A toy rover's cannon is split lengthwise, and this is its right half. Datum: the elevation axis is y, the seam is y 0, the muzzle points to -x, z is up.

The left half has two 2 mm pegs, 1.8 long, at x,z = -37.5,2.8 and 8.5,3.4. On the right, the turret has a sprung cradle with its inner face at y 3.9, then a lug from about 5.0 to 6.2. Together they form a 3.8 mm bore on the axis, closed above by the lug's arch. The cannon is pushed in from above and must hold any angle from 18 degrees down to 32 up. A rib on the turret, x -6.2 to -4.4 with its top at z -4.8, is there to stop the dip.

A child may press 5 N on the muzzle, about 43 mm out. Dry play, 50,000 a year.

Splitting the barrel lets each half draw straight out of its mould with its bore open, so from x -35.4 to 6.4 the barrel's wall is only 1.3 to 2 mm. Left solid, the muzzle end, the breech, the small cylinder above it and the hub would be 2.3 to 4 mm deep from the seam, and likely to show sink marks. They are therefore cored from the seam to walls of mostly 1.2 to 1.8 mm, with about 1 mm left round the two sockets and between the hub's core and the recess in the trunnion's end. Beside the sockets there is no room for a core: the ABS stays 2.2 mm thick at the muzzle and up to 2.7 mm at the breech, by the side box. Where the small cylinder runs into the shield, it stays about 2.5 mm. Sink marks may still show in these places, so the first mouldings must be looked over for them. The barrel is 5.5 mm across at its slimmest, round a 3 mm bore. With 5 N at the muzzle, 24 mm away, and the halves acting as one tube, that is 120 N·mm on 14.9 mm³: 8 MPa.

The trunnion is 3.6 mm thick and reaches y 5.45, about 0.4 mm under the lug. A ramp on its lower side spreads the lug on the way in; the square upper edge then catches under the arch. Round it a 5.6 mm hub stands 0.07 mm into the cradle's face, and that light spring holds the elevation.

A sloping shield ahead of the axis meets the turret's rib when the muzzle dips. Two ribbed sockets in the seam take the left half's pegs. The sight, the side box and the cooling holes are for looks.

The part in build123d (millimetres):

```python
"""Right cannon half."""

import functools
import math
from build123d import *

DRAFT = 1
PEG = 3
LEAD_IN = 0.3
SLIP, PLAY = 0.06, 0.2  # on diameter: sockets between their ribs, running bores
BITE, RIB_D = 0.1, 0.6  # on each side, crush ribs stand so far into their mates
TRUNNION_D = 3.6
LUG_IN = 4.95
CRADLE_IN = 3.9
TRUNNION_END = 5.45
HUB_BITE = 0.07
BORE_Z = 2.8
MUZZLE = -43
BREECH = 16
CANNON_PEGS, CANNON_PEG = [(-37.5, BORE_Z), (8.5, BORE_Z + 0.6)], 2


def side(out):
    """So far out on the left, facing outward: x to the right, z up."""
    return Plane.XZ.offset(out)


def across(x):
    return Plane.YZ.offset(x)


def outline(corners, r=0):
    """A polygon; a corner's third number is its own radius."""
    with BuildSketch() as sketch:
        Polygon(*[c[:2] for c in corners], align=None)
        for c in corners:
            if radius := c[2] if len(c) > 2 else r:
                fillet(sketch.vertices().sort_by_distance((*c[:2], 0))[0], radius)
    return sketch.sketch


def rect(u0, u1, v0, v1, r=0):
    return outline([(u0, v0), (u1, v0), (u1, v1), (u0, v1)], r)


def discs(d, *centres):
    with BuildSketch() as sketch:
        with Locations(*(centres or [(0, 0)])):
            Circle(d / 2)
    return sketch.sketch


def polygons(af, sides, *centres):
    """Sized across flats, with a flat on top."""
    with BuildSketch() as sketch:
        with Locations(*(centres or [(0, 0)])):
            RegularPolygon(af / 2, sides, major_radius=False, rotation=90 - 180 / sides)
    return sketch.sketch


def prism(plane, sketch, height, taper=0, edge=0):
    """The sketch drawn out from the plane (backward if negative), narrowing by the taper, its far edge rounded."""
    with BuildPart() as part:
        extrude(sketch, abs(height), dir=(0, 0, 1))
        if taper:
            add([solid.draft(solid.faces().sort_by(Axis.Z)[1:-1], Plane.XY, taper) for solid in part.solids()], mode=Mode.REPLACE)
        if edge:
            fillet(part.edges().group_by(Axis.Z)[-1], edge)
    return plane.location * (part.part if height > 0 else part.part.mirror(Plane.XY))


def pad(*args, **kwargs):
    add(prism(*args, **kwargs))


def pocket(*args, **kwargs):
    add(prism(*args, **kwargs), mode=Mode.SUBTRACT)


def revolved(plane, profile):
    """A profile of (radius, height) revolved about the plane's normal."""
    with BuildPart() as part:
        revolve(Plane.XZ * outline(profile), Axis.Z)
    return plane.location * part.part


def turned(plane, profile, places=((0, 0),), mode=Mode.ADD):
    shape = revolved(Plane.XY, profile)
    add([plane.location * Pos(*at) * shape for at in places], mode=mode)


def crush_ribs(d, count, size=RIB_D, bite=BITE, at=(0, 0)):
    """Their square edges stand into a peg of that diameter, and yield before the boss does."""
    with BuildSketch() as sketch:
        with Locations(at), PolarLocations((d + size) / 2 - bite, count, 90):
            RegularPolygon(size / 2, 4)
    return sketch.sketch


def sockets(plane, places, depth, d=PEG, lead_in=LEAD_IN, sides=8, bite=BITE):
    """A polygon whose flats guide a peg of that size, with a crush rib on every other flat. The lead-in ramps the ribs."""
    way = math.copysign(1, depth)
    with BuildSketch() as section:
        add(polygons(d + SLIP, sides))
        add(crush_ribs(d, sides // 2, bite=bite), mode=Mode.SUBTRACT)
    with BuildPart() as core_pin:
        pad(Plane.XY, section.sketch, depth)
        turned(Plane.XY, [(0, 0), (d / 2 + lead_in, 0), (d / 2 - 2 * bite, way * (lead_in + 2 * bite)), (0, way * (lead_in + 2 * bite))])
    add([plane.location * Pos(*at) * core_pin.part for at in places], mode=Mode.SUBTRACT)


BARREL = Plane((0, 0, BORE_Z), x_dir=(0, 1, 0), z_dir=(1, 0, 0))
MUZZLE_RECESS = [(0, MUZZLE), (2.5, MUZZLE), (2.4, MUZZLE + 0.6), (0, MUZZLE + 0.6)]


@functools.cache
def cannon_half():
    """The left half, about its trunnion, with the barrel level."""
    with BuildPart() as half:
        turned(BARREL, [(0, MUZZLE), (3.25, MUZZLE, 0.4), (3.25, -31.8), (2.75, -31), (2.75, -19), (3.55, -17.6), (3.55, -5), (3.15, -5), (3.15, 12), (2.6, 12), (2.6, BREECH, 1.6), (0, BREECH)])
        turned(BARREL, [(0, -4), (2.3, -4), (2.3, 8.6, 0.4), (1.8, 8.6), (1.8, 13, 1.4), (0, 13)], [(0, 3.6)])
        pocket(side(0), rect(-50, 20, -10, 20), -5)
        pad(side(0), outline([(-39.8, 5), (-31.9, 5), (-33.6, 9.4, 0.5), (-38.4, 9.4, 0.5)]), 1.1)  # front sight
        shield = Plane((-7.2, 0, BORE_Z), x_dir=(0, 1, 0), z_dir=(math.cos(math.radians(20)), 0, -math.sin(math.radians(20))))
        pad(shield, outline([(0, -6.4), (-5.2, -6.3, 1.6), (-5.2, 8.6, 1.4), (0, 8.7)]), 1.8)
        pad(side(0), discs(5.6), CRADLE_IN + HUB_BITE, DRAFT, 0.3)  # the cradles spring against this hub
        pad(side(0), rect(6.5, 11.3, 0, 4.6, 0.6), 4.1, 2)
        pocket(side(4.1), rect(7.7, 10.1, 1.1, 3.5), -0.5, 5)
        pad(side(0), discs(TRUNNION_D), TRUNNION_END)  # its square upper edge catches 0.4 under the arch
        pocket(side(TRUNNION_END), discs(1.7), -2.2)
        pocket(across(-2), outline([(-TRUNNION_END, -0.3), (PLAY - LUG_IN, -2), (-TRUNNION_END, -2)]), 4)  # a ramp spreads the lug
        pocket(side(4), discs(1.8, (-15.3, 1.7), (-11.4, 1.7), (-13.2, 3.8), (-9.5, 3.8)), -1.4)  # cooling holes
        turned(BARREL, MUZZLE_RECESS, mode=Mode.SUBTRACT)
        turned(BARREL, [(0, -35.4), (1.5, -35.4), (1.5, 6.4), (0, 6.4)], mode=Mode.SUBTRACT)
        # cores from the seam, against sink marks; they leave about 1 mm round the pegs' sockets
        turned(BARREL, [(0, -41), (1.7, -41), (1.7, -39.6), (0, -39.6)], mode=Mode.SUBTRACT)  # muzzle
        turned(BARREL, [(0, 10.6), (1.6, 10.6), (1.1, 14.4), (0, 14.4)], mode=Mode.SUBTRACT)  # breech
        turned(BARREL, [(0, -3.2), (0.9, -3.2), (0.5, 11.5), (0, 11.5)], [(0, 3.6)], Mode.SUBTRACT)  # small cylinder
        pocket(side(0), rect(-1.3, 1.3, -1.3, 2, 0.4), 2.2, DRAFT)  # hub, open to the bore
    return half.part


with BuildPart() as half:
    mirror(cannon_half(), Plane.XZ)
    sockets(side(0), CANNON_PEGS, -2, CANNON_PEG, 0.2)

result = half.part
```
